- Fixed cover over the front deck of a 2.5 kg robot vacuum; 60,000 a year, indoors.
- Datum: robot centre and deck top, y forward, mm.
- Behind it a lid ends at y 64.25; its top is 4.3 up. Leave a 0.7 gap. A low crown on the lid, 0.2 high there, radius about 110 around y 27.5, must die out by y 112.
- A round disc, radius 59.3, stands at y 74.3.
- Outer edge: R147.6 about the centre, running at 35° from each side into R131.4 about (±13.3, 9.3).
- A bumper flange slides beneath, top at 1.4, inward to R142.6.
- The deck has six wells, 5.4 wide and 3 deep, with 2.4 holes, at (±91, 73), (±110, 76), (±54, 123).
- The lid's 3 mm hinge pins lie in open cradles at y 72, just below deck level, with free ends at x ±60–65 and ±81–86. Keep them in if someone lifts the robot by its lid: 25 N over four ends.

The panel is a visible horseshoe with fixings that shouldn't show, so I mould it in ABS and put everything that holds it underneath. The plate is 2.5 thick with its underside 1.8 above the deck, which leaves the bumper flange 0.4. The disc's hole has radius 59.7, a gap of 0.4 all round.

Six bosses, 4.8 across, reach to the bottom of the wells and take 2.2 mm thread-forming screws from below. Four pads, 1.6 × 9, come down to deck level over the ends of the hinge pins with 0.1 to spare. Each holds about 6 N, and the outer ones lie 7 from a screw.

A curved rib 1.4 thick stands on the deck and supports the front edge. Its outside is at R140.9, so the pushed-in bumper still clears it by 1.7. All of this draws straight out of the mould, with no slides.

The part in CadQuery (millimetres):

```python
"""Front panel. z counts from the floor: the deck's top, the brief's datum, lies at z 71."""

from math import atan, degrees, radians, tan
import cadquery as cq

DRAFT = 0.6  # least draft, degrees
SMALL_BOSS = 4.6
SMALL_PILOT = 1.7
BODY_R, BUMPER_R, HEIGHT = 159, 163, 78
CHEEK = 35
CHEEK_END = 4
DECK_EDGE = 15.4
DECK_Z = 71
DECK_R = 141.5
LID_UNDER, LID_Z = 72.8, 75.3
SEAM_Y = 64.6
SEAM = 0.7
STEP_Y, STEP_R, STEP_SLOPE, STEP_RISE, STEP_END = 27.5, 112.5, 3, 0.8, 112  # the low crown on lid and panel
DISC_Y = 74.3
DISC_R = 59.3
DISC_GAP = 0.4
PANEL_SCREWS, PANEL_BOSS_Z = [(91, 73), (-91, 73), (110, 76), (-110, 76), (54, 123), (-54, 123)], 68
HINGE_X = 73
HINGE_Y = 72
HINGE_W = 16
SIDES = (1, -1)


def lean(height, angle=DRAFT):
    return height * tan(radians(angle))


def turned(*points):
    """Revolves a section of (radius, z) corners about z."""
    return cq.Workplane("XZ").polyline(points).close().revolve(360, (0, 0, 0), (0, 1, 0))


def pilots(d, points, mouth, end):
    """Cored holes for thread-forming screws, with a lead-in."""
    way, cone = 1 if end > mouth else -1, 0.4
    pilot = turned(
        (0, mouth),
        (d / 2 + cone, mouth),
        (d / 2, mouth + way * cone),
        (d / 2 - lean(abs(end - mouth)), end),
        (0, end),
    ).val()
    return cq.Workplane("XY").pushPoints(points).eachpoint(lambda loc: pilot.moved(loc))


def outline(inset):
    """The robot's plan, so far inside its outline."""
    nose = cq.Edge.makeCircle(BUMPER_R - inset, angle1=CHEEK, angle2=180 - CHEEK)
    tail = cq.Edge.makeCircle(BODY_R - inset, angle1=180 + CHEEK_END, angle2=360 - CHEEK_END)
    left = cq.Edge.makeTangentArc(nose.endPoint(), nose.tangentAt(1), tail.startPoint())
    right = cq.Edge.makeTangentArc(nose.startPoint(), nose.tangentAt(0) * -1, tail.endPoint())
    return cq.Wire.assembleEdges([nose, left, tail, right])


def crown():
    """It is highest at the rear, crosses the seam, and dies out beside the disc."""
    tilt = degrees(atan(STEP_RISE / (STEP_R - STEP_Y + STEP_END)))
    return (
        turned((0, -1.2), (STEP_R + 1.5, -1.2), (STEP_R - STEP_SLOPE, 0), (0, 0))
        .translate((0, STEP_Y - STEP_END, 0))
        .rotate((0, 0, 0), (1, 0, 0), -tilt)
        .translate((0, STEP_END, LID_Z))
    )


part = (
    cq.Workplane("XY")
    .add(outline(DECK_EDGE))
    .toPending()
    .extrude(LID_Z - LID_UNDER, taper=1)
    .faces(">Z")
    .edges()
    .fillet(0.5)
    .translate((0, 0, LID_UNDER))
    .union(crown())
)

rear = (
    cq.Workplane("XY")
    .box(2 * BUMPER_R, BUMPER_R + SEAM_Y + SEAM / 2, HEIGHT - DECK_Z, centered=(True, False, False))
    .translate((0, -BUMPER_R, DECK_Z))
)
disc = cq.Workplane("XY", origin=(0, DISC_Y, DECK_Z)).circle(DISC_R + DISC_GAP).extrude(HEIGHT - DECK_Z)
part = part.cut(rear).cut(disc)

# Screw bosses, pads that shut the hinge pins in, and a rib that stands on the deck
under = cq.Plane(origin=(0, 0, LID_UNDER))
bosses = (
    cq.Workplane(under)
    .pushPoints(PANEL_SCREWS)
    .circle((SMALL_BOSS + 0.2) / 2)
    .extrude(PANEL_BOSS_Z - LID_UNDER, taper=1)
)
part = part.union(bosses).cut(pilots(SMALL_PILOT, PANEL_SCREWS, PANEL_BOSS_Z, LID_UNDER + 0.6))

hinge_pads = (
    cq.Workplane(under)
    .pushPoints([(side * (HINGE_X + way * (HINGE_W / 2 + 3)), HINGE_Y + 1) for way in SIDES for side in SIDES])
    .rect(1.6, 9)
    .extrude(DECK_Z - LID_UNDER, taper=2)
)
rib = (
    cq.Workplane(under)
    .circle(DECK_R - 0.6)
    .circle(DECK_R - 2)
    .extrude(DECK_Z - LID_UNDER)
    .intersect(
        cq.Workplane("XY")
        .box(2 * DECK_R, DECK_R, HEIGHT, centered=(True, False, False))
        .translate((0, SEAM_Y + 3, 0))
    )
)
part = part.union(hinge_pads).union(rib)

result = part
```
